- Upright rails in the four corners of a sheet-steel instrument case hold its front panels and its rear cover.
- Datum: the side wall's inner face, and the middle height of the panel stack.
- Front: five panels at 88.9 mm pitch. Each has M5 screws 76.2 mm apart in height, 21 mm from the side wall. Panel and washer take up 4.5 mm of a 10 mm screw.
- Back: a cover with M5 screws 215.9 mm above and below the middle, also 21 mm from the wall.
- Walls are 1.5 mm steel. The case is 467 mm high inside.
- A monitor's case passes between the front rails, 34 mm from each wall.
- Load: that monitor weighs 1.7 kg, with its centre about 115 mm behind its panel: 17 N · 0.115 m = 2 N m on four screws.
- 160 a year, for use indoors.

Panels that come off for service need a real thread, and 1.5 mm sheet gives an M5 screw less than two turns. Rolled steel angle of 30 × 30 × 5 mm gives 5/0.8 = 6 turns. One leg takes the screws, the other lies along the side wall and is welded to it. S235 welds readily to the case.

The screws sit 21 mm from the wall. A 30 mm leg leaves 9 mm beyond their centres and still clears the monitor by 4 mm. A 25 mm leg would leave only 25 − 21 − 2.5 = 1.5 mm of metal outside the thread.

Each rail is sawn to 454.5 mm, and ten holes are drilled and tapped in a jig. The pattern is symmetrical about the middle, so the same rail, turned end for end, fits left and right. The cover's screws use the outermost two holes, so it also fits the back.

CAD program (OpenSCAD, mm):

```openscad
// Rack rail. Angle, tapped M5, in each upright corner

$fn = 96;

SKIN = 1.5;
RACK_W = 269;
BAY = 88.9;
BAYS = 5;
RACK_ANGLE = [30, 5];
RACK_RAIL_L = BAY * BAYS + 10;
PANEL_HOLES = [224, 76.2];
eps = 0.01;

RACK_RAIL_HOLES = [for (k = [0 : BAYS - 1], j = [-1, 1])
    [(RACK_W - PANEL_HOLES[0]) / 2 - SKIN, 0, BAY * (k - (BAYS - 1) / 2) + j * PANEL_HOLES[1] / 2]];

leg = RACK_ANGLE[0];
t = RACK_ANGLE[1];

module rail() {
    difference() {
        linear_extrude(RACK_RAIL_L, center = true)
            polygon([[0, 0], [leg, 0], [leg, t], [t, t], [t, leg], [0, leg]]);
        for (p = RACK_RAIL_HOLES)
            translate(p)
                rotate([90, 0, 0])
                    translate([0, 0, -t - eps])
                        cylinder(d = 5, h = t + 2 * eps);
    }
}

rail();
```
